Each rear post of a parade lion's chassis needs a brace against fore-and-aft sway. The post is 50 × 50 × 3 box tube and stands 927 mm high on top of a 50 mm wide rail that runs on behind it; the space in front belongs to the battery box. A jerk on the performer's restraint can pull the post's top forward with 1.5 kN; the joints are welded, the lion works indoors, and 24 braces are needed a year.

Unbraced, the post takes 1.5 kN × 927 mm = 1,390 N m at its foot, or 174 MPa. A brace that meets it 400 mm up cuts the worst moment to 1.5 kN × 527 mm = 790 N m, or 99 MPa.

At 45° the brace lands 400 mm behind the post. It works in tension, with 1.5 × 927/400 × √2 = 4.9 kN. Box tube of 40 × 40 × 2 in S235 carries that at about 17 MPa. The size is chosen for the joint: 40 mm on a 50 mm post and rail leaves 5 mm each side for a fillet weld.

The tube is sawn with opposite 45° mitres, 566 mm along its middle, so one end lies flat on the post and the other on the rail. Welded all round it would be a sealed box, so a 4.5 mm hole through two opposite walls lets the hot air out.

The model, in build123d:

```python
"""Post brace, drawn lying along x: its middle line runs from the post's face at 0 down to the rail's top."""

import math
from build123d import *

BRACE_RISE = 400
BRACE_MITRES = (-45, 45)
BUSH_HOLE = 12.2
UP, UP_WALL = 40, 2
GROMMET_HOLE = 25
Y = Vector(0, 1, 0)
Z = Vector(0, 0, 1)
BASE = (Align.CENTER, Align.CENTER, Align.MIN)


def site(origin, z=Z, x=None):
    """The place whose z axis, and if given x axis, point these ways."""
    return Plane(origin=origin, z_dir=z, x_dir=x).location


def vent(length):
    return [(length / 2, 4.5)]


size = UP
wall = UP_WALL
length = BRACE_RISE * math.sqrt(2)
down = vent(BRACE_RISE)
across = ()
bushes = ()
mitres = BRACE_MITRES
tapped = ()
grommets = ()

over = size if any(mitres) else 0
with BuildPart() as tube:
    with BuildSketch(Plane.YZ.offset(-over)):
        RectangleRounded(size, size, 1.5 * wall)
        RectangleRounded(size - 2 * wall, size - 2 * wall, 0.5 * wall, mode=Mode.SUBTRACT)
    extrude(amount=length + 2 * over)
    if over:
        for x, way, angle in ((0, 1, mitres[0]), (length, -1, mitres[1])):
            split(bisect_by=Plane((x, 0, 0), z_dir=Vector(1, -math.tan(math.radians(angle)), 0) * way))
    for holes, axis in ((down, Z), (across, Y)):
        for x, d in holes:
            with Locations(site((x, 0, 0), axis)):
                Cylinder(d / 2, size, mode=Mode.SUBTRACT)
    for xs, d in ((bushes, BUSH_HOLE), (tapped, 4), (grommets, GROMMET_HOLE)):
        for x in xs:
            with Locations(site((x, 0, 0), Y)):
                Cylinder(d / 2, size, align=BASE, mode=Mode.SUBTRACT)

result = tube.part
```
